- Carriage of a robot arm; it joins four guide blocks, a ball nut and a tool-side plate.
- Datum: mid-plane x = 0, edge of the first block y = 0, arm's back z = 0.
- Block tops at z = 40, centres at x = ±37, y = 22.5 and 69.5; inner sides at |x| = 23.5. M4 threads, 4.5 deep, on a 15 mm square.
- Screw axis at z = 29. Nut body 28 x 46; flange 46 across, 8 thick; M4 on a 37 circle. The nut may stand 0.2 off until it is centred.
- Plate at z = 76: M5 at x = ±49, y = 7 and 85; 5 mm dowels at x = ±49, y = 46.
- Bumpers, 15 across, touch at x = ±24, z = 48.5, on faces 76 apart.
- A 6 x 3 magnet faces the cover at x = 0, y = 78, z = 55.
- Fixed cover inside |x| = 42 from z = 63.5; frame walls outside |x| = 52 up to z = 60.
- Peak thrust 270 N; about 15 N m from the overhung tool. 400 a year.

The plate must be reached round a fixed cover, so two ribs rise from the carriage, one on each side of it. Ribs, base plate and nut boss share one section, which I extrude in 6063-T6. Seats, table and nut bore are then milled.

The base plate is 15 thick on the guide blocks. A 4 mm shoulder on one side lies against the blocks and squares the slider; the other side has 0.5 mm of room. The nut's seat is 28.5, so the nut can move 0.25 mm each way and centre on its screw before it is tightened.

Each end of the 92 mm length has a notch 8 deep. It sinks the nut's flange and gives the bumpers their faces 76 apart.

The outer block screws lie under the ribs. Notches 9 wide clear them, so all eight pairs of holes start on one level. Above the frame's walls the ribs widen to 12 mm for the M5 threads.

The model, in build123d:

```python
"""Y slider."""

import math
from dataclasses import dataclass, replace
from build123d import *

RIGHT = (1, 0, 0)
AFT = (0, 1, 0)
FORE = (0, -1, 0)
UP = (0, 0, 1)
DOWN = (0, 0, -1)
SIDES = (-1, 1)
HANGING = (Align.CENTER, Align.CENTER, Align.MAX)
PITCH = {2.5: 0.45, 3: 0.5, 4: 0.7, 5: 0.8, 6: 1}
CLEARANCE = {2.5: 2.9, 3: 3.4, 4: 4.5, 5: 5.5, 6: 6.6}
COUNTERBORE = {3: (6, 3.5), 4: (8, 4.5), 5: (10, 5.5)}
DOWEL_SLOT = 1  # one dowel of each pair enters a slot, this much longer than wide
NUT_FLOAT = 0.5  # a ball nut's seat over its body, so that the nut centres on its screw before it is tightened
TIP_ROOM = 0.5  # under a screw in a guide block
LEAD_IN = 0.5
REAM_STOCK = 0.2


@dataclass(frozen=True)
class Guide:
    """A profile rail and its blocks, to catalogue sizes"""
    name: str
    rail: tuple  # width, height, hole pitch, screw, screw length, counterbore depth
    block: tuple  # width, height over the rail's seat, length, steel length, gap under it
    holes: tuple  # across, along, screw, thread depth
    grams: tuple  # a block, a metre of rail


@dataclass(frozen=True)
class BallNut:
    """A flanged ball nut and its screw, ordered to these sizes"""
    shaft: float
    lead: float
    body: tuple  # diameter, length
    flange: tuple  # diameter, across flats, thickness
    circle: float
    screw: float
    grams: float


@dataclass(frozen=True)
class Motor:
    """An AC servo with absolute encoder, to catalogue sizes"""
    name: str
    size: float
    case: float
    flange: float
    shaft: tuple  # diameter, length
    pilot: tuple  # diameter, height
    circle: float
    screw: float
    torque: float
    grams: float
    brake: float = 0


@dataclass(frozen=True)
class Module:
    """One linear axis. Heights count from the underside of its frame."""
    name: str
    length: float
    width: float
    wall: float
    wall_top: float
    cover_half: float
    land: float  # top of the cover at its edges
    crown: float  # and in its middle
    floor: float
    ledge: float  # inner face of the rail ledges
    seat: float  # the rails lie on this
    rail_x: float
    axis: float  # height of the screw
    slider: float
    table: float  # top of the slider's two ribs
    stroke: float
    posed: float  # the slider's tail end, as it stands
    guide: Guide
    nut: BallNut
    motor: Motor
    table_x: float
    table_y: tuple
    table_screw: float
    dowel: tuple
    side_slot: float = 0
    base_slot: tuple = ()  # place, opening, lip, nut width, nut height, whole depth
    cells: tuple = ()
    ear: tuple = ()  # thickness, screw, screw length
    plate_screw: tuple = ()  # the end plates' screws: place, height, size, length
    plate_dowel: tuple = ()  # place, height
    magnet: tuple = (6, 3)
    cover_flat: float = 5
    cover_rib: float = 2
    cap_bulge: float = 0

    @property
    def deck(self):
        """Top of the guide blocks."""
        return self.seat + self.guide.block[1]

    @property
    def shoulder(self):
        return self.rail_x + self.guide.rail[0] / 2

    @property
    def datum(self):
        """The inner side of the right guide blocks, which the slider's shoulder lies against."""
        return abs(self.rail_x - self.guide.block[0] / 2)

    @property
    def first(self):
        """The slider's tail end at the start of its stroke."""
        return END_PLATE + STOP_GAP + OVERTRAVEL

    @property
    def drive_at(self):
        return self.first + self.stroke + self.slider + OVERTRAVEL + STOP_GAP

    @property
    def drive_length(self):
        return MOTOR_TIP + self.motor.shaft[1]

    @property
    def drive_top(self):
        return self.axis + max(self.motor.size / 2, SLIDER_TOP + 1)

    @property
    def leads_at(self):
        """Where the motor's leads leave the module."""
        return self.drive_at + self.drive_length + self.motor.case


GUIDE_12 = Guide("linear guide HSR12R, four ball rows", (12, 11, 40, 3, 12, 4.5), (27, 20, 45, 30, 3), (15, 15, 4, 4.5), (80, 830))
GUIDE_WIDE = Guide("linear guide MGW12C", (24, 8.5, 40, 4, 10, 4.5), (40, 14, 46, 31, 3.5), (28, 15, 3, 3.6), (71, 1490))
NUT_15 = BallNut(15, 20, (28, 46), (46, 30, 8), 37, 4, 190)
NUT_12 = BallNut(12, 10, (24, 30), (40, 26, 8), 32, 3, 110)
MOTOR_100 = Motor("AC servo motor 200 V 100 W", 40, 52.5, 5, (8, 25), (30, 2.5), 46, 4, 0.318, 400)
MOTOR_BRAKED = replace(MOTOR_100, name="AC servo motor 200 V 100 W with 24 V brake", brake=40.5)
Y = Module(
    "Y", length=636, width=110, wall=3, wall_top=60, cover_half=42, land=67, crown=71, side_slot=17, cap_bulge=12,
    floor=5, ledge=26, seat=20, rail_x=37, axis=29, guide=GUIDE_12, nut=NUT_15, motor=MOTOR_100, ear=(10, 4, 16),
    base_slot=(41, 5.5, 2.5, 8.5, 4.4, 9), cells=((28.5, 34, 3, 10),), plate_screw=(31.5, 15, 5, 25), plate_dowel=(39.5, 14.5),
    slider=92, table=76, stroke=350, posed=269, table_x=49, table_y=(7, 85), table_screw=5, dowel=(5, 12), cover_flat=9)
Z = Module(
    "Z", length=298, width=60, wall=3, wall_top=42, cover_half=21, land=52, crown=54, side_slot=18,
    floor=9.5, ledge=21, seat=7, rail_x=0, axis=35, guide=GUIDE_WIDE, nut=NUT_12, motor=MOTOR_BRAKED, magnet=(10, 5), cover_rib=3,
    slider=111, table=57, stroke=150, posed=41, table_x=26, table_y=(12, 99), table_screw=4, dowel=(3, 8))
END_PLATE = 10
SLIDER_NOTCH = (34, 8)  # each end of a slider: half width, depth. It sinks the nut's flange and takes the bumpers
BUFFER = (15, 18, 4, 8)  # the large bumpers, two at each end: diameter, length, stud, its length
STOP_GAP = BUFFER[1] - SLIDER_NOTCH[1]  # from the slider's end to the plate or the drive block, as the bumpers touch
OVERTRAVEL = 3
DATUM_LIP, DATUM_ROOM = 4, 0.5  # a slider's reference edge: its height, and the room at the other side
SLIDER_TOP = 26  # over the screw
NUT_BOSS = (21.5, 18)  # half width, depth under the screw
BLOCK_SCREW = 12
RIB_RELIEF = 9  # width of the notch in a slider's rib over each outer block screw
MOTOR_TIP = 41  # from the drive block's face
BOARD_SENSOR = 36
BOARD_AT = 9
Z_BLOCKS = (23, 70)


@dataclass(frozen=True)
class Holes:
    """Like holes in one face. kind: through, clinch, stud, tap, tap through, ream, ream through, jig ream, slot, slot through, flat or seat."""
    name: str
    kind: str
    d: float
    depth: float
    spots: list
    out: tuple
    sink: tuple = None  # counterbore: diameter, depth
    pitch: float = 0
    way: tuple = None  # along a slot

    @property
    def lead(self):
        return self.pitch or PITCH[self.d]


def named(*groups):
    return {g.name: g for g in groups}


def oblong(width):
    with BuildSketch() as sketch:
        SlotCenterToCenter(DOWEL_SLOT, width)
    return sketch.sketch


def facing(point, out, side=None):
    """A place at point whose z looks along out."""
    return Location(Plane(origin=point, z_dir=out, x_dir=side or (AFT if abs(out[0]) > 0.9 else RIGHT)))


def drill(groups):
    """Cuts holes into the part being built. A thread stands at its major diameter, with the tap drill two pitches deeper."""
    for g in groups.values():
        if g.way:
            mouth = Plane(origin=g.spots[0], x_dir=g.way, z_dir=g.out)
            extrude(mouth * oblong(g.d), -g.depth, mode=Mode.SUBTRACT)
            extrude(mouth.offset(-LEAD_IN) * oblong(g.d), LEAD_IN, taper=-45, mode=Mode.SUBTRACT)
            continue
        with Locations(*[facing(p, g.out) for p in g.spots]):
            Cylinder(g.d / 2, g.depth, align=HANGING, mode=Mode.SUBTRACT)
            if g.kind == "tap":
                Cylinder((g.d - g.lead) / 2, g.depth + 2 * g.lead, align=HANGING, mode=Mode.SUBTRACT)
            if g.kind == "ream":
                Cylinder((g.d - REAM_STOCK) / 2, g.depth + 1, align=HANGING, mode=Mode.SUBTRACT)
            if g.kind == "jig ream":
                with Locations((0, 0, -g.depth)):
                    Cone(0, (g.d - REAM_STOCK) / 2, 0.3 * (g.d - REAM_STOCK), align=HANGING, mode=Mode.SUBTRACT)
            if g.kind == "seat" or "ream" in g.kind:
                Cone(g.d / 2, g.d / 2 + LEAD_IN, LEAD_IN, align=HANGING, mode=Mode.SUBTRACT)
            if g.sink:
                Cylinder(g.sink[0] / 2, g.sink[1], align=HANGING, mode=Mode.SUBTRACT)


def figure(points):
    """A sketch through corners (x, y) or (x, y, radius)."""
    if sum(a[0] * b[1] - b[0] * a[1] for a, b in zip(points, [*points[1:], points[0]])) < 0:
        points = points[::-1]
    with BuildSketch() as sketch:
        Polygon(*[p[:2] for p in points], align=None)
        for x, y, radius in (p for p in points if len(p) == 3):
            fillet(sketch.vertices().sort_by_distance((x, y, 0))[0], radius)
    return sketch.sketch


def halves(right, left):
    """A sketch from the corners of two halves, each listed as a right half, from the bottom to the top."""
    return figure([*right, *[(-p[0], *p[1:]) for p in reversed(left) if p[0]]])


def slab(x0, x1, y0, y1, z0, z1, mode=Mode.ADD):
    """A box between two corners, in the part being built."""
    with Locations(((x0 + x1) / 2, (y0 + y1) / 2, (z0 + z1) / 2)):
        Box(abs(x1 - x0), abs(y1 - y0), abs(z1 - z0), mode=mode)


def along(section, start, end, taper=0, mode=Mode.ADD):
    """Extrudes a section of a module from y = start to y = end."""
    extrude(Plane.XZ.offset(-start) * section, abs(end - start), dir=AFT if end > start else FORE, taper=taper, mode=mode)


def rising(section, start, end, taper=0, mode=Mode.ADD):
    """Extrudes a plan from z = start to z = end."""
    extrude(Plane.XY.offset(start) * section, abs(end - start), dir=UP if end > start else DOWN, taper=taper, mode=mode)


def circle_of(diameter, angles):
    return [(diameter / 2 * math.cos(math.radians(a)), diameter / 2 * math.sin(math.radians(a))) for a in angles]


def block_centres(m):
    half = m.guide.block[2] / 2
    return Z_BLOCKS if m is Z else (half, m.slider - half)


def nut_pattern(nut):
    return circle_of(nut.circle, (30, 150, 210, 330))


def table_pattern(m):
    return [(s * m.table_x, y) for s in SIDES for y in m.table_y]


def dowel_pattern(m):
    return [(s * m.table_x, m.slider / 2) for s in SIDES]


def ribs(m, stock):
    """The corners of a slider's right rib, which rises through the slot beside the cover."""
    neck, inner = m.width / 2 - m.wall - 1, m.cover_half + 1
    return [(neck, m.wall_top + 1, 0.5), (m.width / 2, m.wall_top + 1, 0.5), (m.width / 2, m.table + stock), (inner, m.table + stock)]


def slider_section(m, stock=0):
    """A plate on the guide blocks, the nut's boss under it and two ribs over it. Its right shoulder squares it to the blocks"""
    boss, low, top, neck = NUT_BOSS[0], m.axis - NUT_BOSS[1], m.axis + SLIDER_TOP, m.width / 2 - m.wall - 1

    def half(edge):
        return [(boss, low, 6), (boss, m.deck - DATUM_LIP), (edge + stock, m.deck - DATUM_LIP), (edge + stock, m.deck - stock), (neck, m.deck - stock),
                *ribs(m, stock), (m.cover_half + 1, top, 1)]

    outline = halves(half(m.datum), half(m.datum - DATUM_ROOM))
    with BuildSketch() as sketch:
        add(outline)
        with Locations((0, m.axis)):
            Circle(m.nut.body[0] / 2 - 0.4, mode=Mode.SUBTRACT)
    return sketch.sketch


def table_holes(m, depth):
    return [Holes("table", "tap", m.table_screw, depth, [(x, y, m.table) for x, y in table_pattern(m)], UP),
            Holes("dowels", "ream", m.dowel[0], m.dowel[1] / 2, [(x, y, m.table) for x, y in dowel_pattern(m)], UP)]


def slider_holes(m):
    across, lengthwise, screw, thread = m.guide.holes
    top, seat = m.axis + SLIDER_TOP, m.deck + BLOCK_SCREW - thread + TIP_ROOM

    def row(name, x):
        spots = [(s * x, y + t * lengthwise / 2, top) for s in SIDES for y in block_centres(m) for t in SIDES]
        return Holes(name, "through", CLEARANCE[screw], top - m.deck, spots, UP, (COUNTERBORE[screw][0], top - seat))

    return named(
        row("inner block screws", m.rail_x - across / 2), row("outer block screws", m.rail_x + across / 2), *table_holes(m, 12.5),
        Holes("magnet", "flat", m.magnet[0] + 0.1, m.magnet[1], [(0, m.slider + OVERTRAVEL + STOP_GAP + BOARD_AT - BOARD_SENSOR, top)], UP),
        Holes("nut seat", "seat", m.nut.body[0] + NUT_FLOAT, m.nut.body[1] + 1, [(0, SLIDER_NOTCH[1], m.axis)], FORE),
        Holes("nut screws", "tap", m.nut.screw, 10, [(x, SLIDER_NOTCH[1], m.axis + z) for x, z in nut_pattern(m.nut)], FORE))


m = Y

(half, depth), holes = SLIDER_NOTCH, slider_holes(m)
with BuildSketch() as reliefs:
    for x, y, _ in (p for p in holes["outer block screws"].spots if p[0] > 0):
        SlotCenterPoint((0, y), (x, y), RIB_RELIEF)
with BuildPart() as part:
    along(slider_section(m), 0, m.slider)
    for y in (0, m.slider):
        slab(-half, half, y - depth, y + depth, 0, m.table, Mode.SUBTRACT)
    rising(reliefs.sketch, m.axis + SLIDER_TOP, m.table, mode=Mode.SUBTRACT)
    drill(holes)

result = part.part
```
